Please design the door through which a child loads foam discs into a toy robot's head. It closes an opening 43.4 mm wide and 23 mm high in the curved back of the helmet.

Measure heights from the sill and depths rearward from the disc stack's axis. The helmet's outside is 31 mm deep there and its wall is 1.6 mm. The hinge pin is 2 mm thick, 2.8 mm below the sill and 33.6 mm deep. It is held by two helmet lugs that stand from 5 to 9 mm either side of the middle. The door swings outward and down by 117.5 degrees.

Discs are 41 mm across. When shut, the door must keep the upper ones from sliding back or climbing out. It must stay shut when the toy is shaken, and open with one finger. Indoor use, 100,000 a year.

One ABS moulding does the work of door, latch and disc guide, which saves a separate spring.

The skin is 1.4 mm thick, follows the helmet 0.15 mm off its surface and laps the opening by 1.8 mm at the sides and top. A knuckle 9.6 mm wide fits between the lugs, with a 2.2 mm hole for the pin. That hole needs the mould's only side core.

The handle is a hairpin. Its upper leg, 0.7 mm thick and about 10.3 mm long, hooks about 0.35 mm behind the opening's top edge. To pass that edge it must drop further, by about 0.75 mm: the hook swings 26.82 mm from the pin's axis, and the edge's outer corner lies only 26.07 mm from it. Snapping shut bends the leg by 1.5 × 0.7 × 0.75 / 10.3² = 0.7 % strain. A finger presses it outside the helmet, about 5 mm from the bend, which takes up to 3 × 0.7 × 0.75 / (5 × (3 × 10.3 − 5)) = 1.2 %.

ABS yields at about 2 % and bears only some 1.2 % many times, which sets the leg's thickness. At 1 mm the two strains would be 1.1 % and 1.7 %, and the second comes too near yield for a latch that is opened many times. At 0.7 mm the hook still takes over 1 N to let go, ample for a door of some 3 g.

Inside, two ribs 6 mm either side of the middle stand 20.7 mm from the stack's axis, just behind any disc that slides up. Above 14.5 mm they step in to 17.4 mm and form a roof over the discs' rear edge.

The model, in build123d:

```python
"""Hatch flap, shut. X runs across from the middle, Y up, with the opening's sill at Y = 289.5, and Z rearward from the disc stack's axis."""

import math
from bisect import bisect
from functools import cache
from itertools import accumulate
from build123d import *

WALL = 1.6
DRAFT = 1.5
RIB_DRAFT = 0.6
PLAY = 0.2  # between mouldings
LEAD_IN = 0.3  # at the mouth of every bore
HELMET = ((283.5, 30, 28), (286, 32.5, 30), (300, 33, 31), (314, 33, 31), (326, 26, 27.5), (333, 15, 19), (335.5, 4, 7))
HELMET_FULL = 2.2
HATCH_HALF, HATCH_SILL, HATCH_TOP = 21.7, 289.5, 312.5
FLAP_WALL = 1.4
FLAP_GAP = 0.15
FLAP_LAP = 1.8
FLAP_AXIS, FLAP_EYE, FLAP_LUG_X = (286.7, 33.6), 2.4, (5, 9)
FLAP_GUIDE_X, FLAP_GUIDE_Z, FLAP_GUIDE_DEPTH, FLAP_ROOF_DEPTH = 6, (293.5, 304), 20.7, 17.4
# The catch's wall is its springy leg: any thicker, and a finger would strain it by more than ABS bears many times.
CATCH_HALF, CATCH_WALL, CATCH_FOOT, CATCH_TOP, CATCH_BARB, CATCH_BARB_DEPTH, CATCH_TIP = 6, 0.7, 308, 40, 0.6, 28.1, 26.4
CATCH_TAPER = 6
GEAR_PIN = 2


def tan(degrees):
    return math.tan(math.radians(degrees))


def polar(radius, degrees, at=(0, 0)):
    return at[0] + radius * math.cos(math.radians(degrees)), at[1] + radius * math.sin(math.radians(degrees))


def flipped(points):
    return tuple((-x, y) for x, y in reversed(points))


def both(points):
    """A symmetric outline from its +X half."""
    return (*points, *flipped(points))


def oblong(x0, x1, y0, y1):
    return (x0, y0), (x1, y0), (x1, y1), (x0, y1)


def grown(points, by):
    """The outline with every side moved outward."""
    turn = math.copysign(1, sum(a[0] * b[1] - a[1] * b[0] for a, b in zip(points, (*points[1:], points[0]))))
    sides = [(Vector(b) - Vector(a)).normalized().cross(Vector(0, 0, turn)) for a, b in zip(points, (*points[1:], points[0]))]
    moved = [Vector(p) + (a + b) * (by / (1 + a.dot(b))) for p, a, b in zip(points, (sides[-1], *sides), sides)]
    return tuple((p.X, p.Y) for p in moved)


def prism(points, start, end, draft=RIB_DRAFT):
    """The outline at Z = start, drawn to Z = end; it narrows on the way by its draft."""
    far = grown(points, -abs(end - start) * tan(draft))
    return Solid.make_loft([Wire.make_polygon([(x, y, z) for x, y in ring]) for ring, z in ((points, start), (far, end))], ruled=True)


def turned(profile, plane=Plane.XY):
    """The profile (radius, height) revolved about the plane's normal."""
    return Solid.revolve(Face(Wire.make_polygon([(r, 0, z) for r, z in profile])), 360, Axis.Z).moved(plane.location)


def above(shape, level=0):
    return shape & Solid.make_box(800, 800, 200, Plane((-400, -400, level)))


def section(y, x0, x1, depth, full, lean, shear):
    """A rounded arch over the parting; full: 2 an ellipse, 4 nearly square, or a pair for its two ends. Its legs lean in, and its plane by shear."""
    middle, half, foot = (x0 + x1) / 2, (x1 - x0) / 2, 1.5
    lean = min(lean * depth, half / 2)
    turns = [(k * math.pi / 300, 2 / (full[k < 150] if isinstance(full, tuple) else full)) for k in range(301)]
    rises = [(abs(math.sin(t)) ** power, math.copysign(abs(math.cos(t)) ** power, math.cos(t))) for t, power in turns]
    fine = [(middle + (half - lean * up) * out, y + shear * ((depth + foot) * up - foot), (depth + foot) * up - foot) for up, out in rises]
    run = [0, *accumulate(math.dist(a, b) for a, b in zip(fine, fine[1:]))]
    spots = [(min(bisect(run, s := run[-1] * k / 12), 300), s) for k in range(13)]
    points = [Vector(fine[i - 1]) + (Vector(fine[i]) - Vector(fine[i - 1])) * ((s - run[i - 1]) / (run[i] - run[i - 1])) for i, s in spots]
    ways = [Vector(-lean / depth, way * shear, way).normalized() * (run[-1] / 12) for way in (1, -1)]
    return Wire([Edge.make_spline(points, ways, parameters=list(range(13)), scale=False), Edge.make_line(points[-1], points[0])])


@cache
def body(rows, inset=0.0, full=2.6):
    """Half of a smooth body, lofted through its rows with their corners rounded. Inset: the room inside it, or, if negative, a raised skin."""
    rows = [(r[0], r[1], r[1], r[2]) if len(r) == 3 else (r[0], -r[1], r[2], r[3]) for r in rows]
    for _ in range(4):
        rows = [rows[0], *(tuple(u + (v - u) * f for u, v in zip(a, b)) for a, b in zip(rows, rows[1:]) for f in (0.25, 0.75)), rows[-1]]
    heights = [r[0] for r in rows]

    def size(y, i):
        y = min(max(y, heights[0]), heights[-1])
        k = min(bisect(heights, y), len(rows) - 1)
        return rows[k - 1][i] + (rows[k][i] - rows[k - 1][i]) * (y - heights[k - 1]) / (heights[k] - heights[k - 1])

    ball, worst = [polar(inset, 6 * k) for k in range(-15, 16)], min if inset > 0 else max
    span = [heights[0] + inset + (heights[-1] - heights[0] - 2 * inset) * k / 400 for k in range(401)]
    table = [(y, *(worst(size(y + up, i) - out for out, up in ball) for i in (1, 2, 3))) for y in span]
    table = [r for r in table if r[1] + r[2] > 2 and r[3] > 1.5]
    run = [0, *accumulate(math.hypot(b[0] - a[0], max(abs(v - u) for u, v in zip(a[1:], b[1:]))) for a, b in zip(table, table[1:]))]
    count, sections = max(round(run[-1] / 7), 8), []
    for k in range(count + 1):
        i = min(bisect(run, s := run[-1] * k / count), len(table) - 1)
        a, b = table[i - 1], table[i]
        y, left, right, depth = (u + (v - u) * (s - run[i - 1]) / (run[i] - run[i - 1]) for u, v in zip(a, b))
        steep = min((run[i] - run[i - 1]) / (b[0] - a[0]), 3)
        shear = tan(DRAFT) * (1 - 2 * (y - table[0][0]) / (table[-1][0] - table[0][0]))
        sections.append(section(y, -left, right, depth, full, tan(DRAFT) * steep, shear))
    return above(Solid.make_loft(sections), -1 if inset > 0 else 0)


def rib(outline, start=0):
    """A rib from that depth to the wall."""
    return prism(outline, start, 56, -RIB_DRAFT)


def cross_hole(diameter, deep, mouth, beyond):
    """A hole without draft that runs in under the mouth's plane, with a lead-in there; its core comes from so far beyond."""
    r = diameter / 2
    return turned(((0, -deep), (r, -deep), (r, -LEAD_IN), (r + LEAD_IN, 0), (r + LEAD_IN, beyond), (0, beyond)), mouth)


def hinge_eye(x0, x1, foot):
    """A lug that stands on that depth, round about the flap's hinge."""
    y, z = FLAP_AXIS
    with BuildPart() as rounding:
        with BuildSketch(Plane.YZ.offset(x0 - 1)), Locations(FLAP_AXIS):
            Circle(FLAP_EYE)
            Rectangle(2 * FLAP_EYE, z, align=(Align.CENTER, Align.MAX))
        extrude(amount=x1 - x0 + 2)
    return prism(oblong(x0, x1, y - FLAP_EYE + 0.05, y + FLAP_EYE - 0.05), foot, z + FLAP_EYE + 1) & rounding.part


def hinge_hole(diameter, half, beyond=1.0):
    return cross_hole(diameter, 2 * half + 0.4, Plane((half - PLAY, *FLAP_AXIS), z_dir=(1, 0, 0)), beyond)


CATCH_BACK = HATCH_TOP - 0.15
CATCH_FRONT = CATCH_BACK - CATCH_WALL


@cache
def hatch_flap_blank():
    """It opens outward and down. Its handle is a hairpin whose upper leg catches behind the hatch's top edge; two ribs inside stand behind the discs and roof their rear edge."""
    side, low, knuckle = HATCH_HALF + FLAP_LAP, HATCH_SILL + PLAY, FLAP_LUG_X[0] - PLAY
    slot, start = CATCH_FOOT + 1.3, 14
    outline = both(((side, low), (side, HATCH_TOP + FLAP_LAP), (CATCH_HALF + 1, HATCH_TOP + FLAP_LAP), (CATCH_HALF + 1, slot)))
    crown, under = body(HELMET, -FLAP_GAP - FLAP_WALL, HELMET_FULL), body(HELMET, -FLAP_GAP, HELMET_FULL)
    bend, apex = CATCH_TOP - WALL, CATCH_BACK + CATCH_BARB
    hairpin = (
        (CATCH_FOOT, 31.5), (CATCH_FOOT + 0.15, CATCH_TOP - 0.6), (CATCH_FOOT + 0.7, CATCH_TOP), (CATCH_BACK - 0.7, CATCH_TOP), (CATCH_BACK - 0.12, CATCH_TOP - 0.6),
        (CATCH_BACK, CATCH_BARB_DEPTH + CATCH_BARB), (apex, CATCH_BARB_DEPTH), (CATCH_BACK - PLAY, CATCH_TIP), (CATCH_FRONT + 0.12, CATCH_TIP), (CATCH_FRONT - 0.1, bend),
        *((slot + (depth - start) * tan(1), depth) for depth in (bend, 31.5)),
    )
    with BuildPart(mode=Mode.PRIVATE) as catch:
        with BuildSketch(Plane.YZ):
            Polygon(hairpin, align=None)
        extrude(amount=CATCH_HALF + 1, both=True)
        add(prism(oblong(-CATCH_HALF, CATCH_HALF, CATCH_FOOT - 2, HATCH_TOP + 2), CATCH_TIP - 1, CATCH_TOP + 1, CATCH_TAPER), mode=Mode.INTERSECT)
    with BuildPart() as flap:
        add(crown & prism(outline, start, 40, -1))
        add([hinge_eye(-knuckle, knuckle, FLAP_AXIS[1] - FLAP_EYE), prism(oblong(PLAY - knuckle, knuckle - PLAY, FLAP_AXIS[0], low + 3), FLAP_AXIS[1] - FLAP_EYE, FLAP_AXIS[1] - PLAY)])
        add(under, mode=Mode.SUBTRACT)
        add(catch.part)
        for way in (1, -1):
            sides, (foot, roof) = (way * FLAP_GUIDE_X - 0.5, way * FLAP_GUIDE_X + 0.5), FLAP_GUIDE_Z
            add([crown & rib(oblong(*sides, foot, roof + 1), FLAP_GUIDE_DEPTH), crown & rib(oblong(*sides, roof, roof + WALL), FLAP_ROOF_DEPTH)])
    return flap.part


def knuckle_holes(beyond=1.0):
    return [hinge_hole(GEAR_PIN + PLAY, FLAP_LUG_X[0] - PLAY, beyond)]


with BuildPart() as flap:
    add(hatch_flap_blank())
    add(knuckle_holes(), mode=Mode.SUBTRACT)

result = flap.part
```
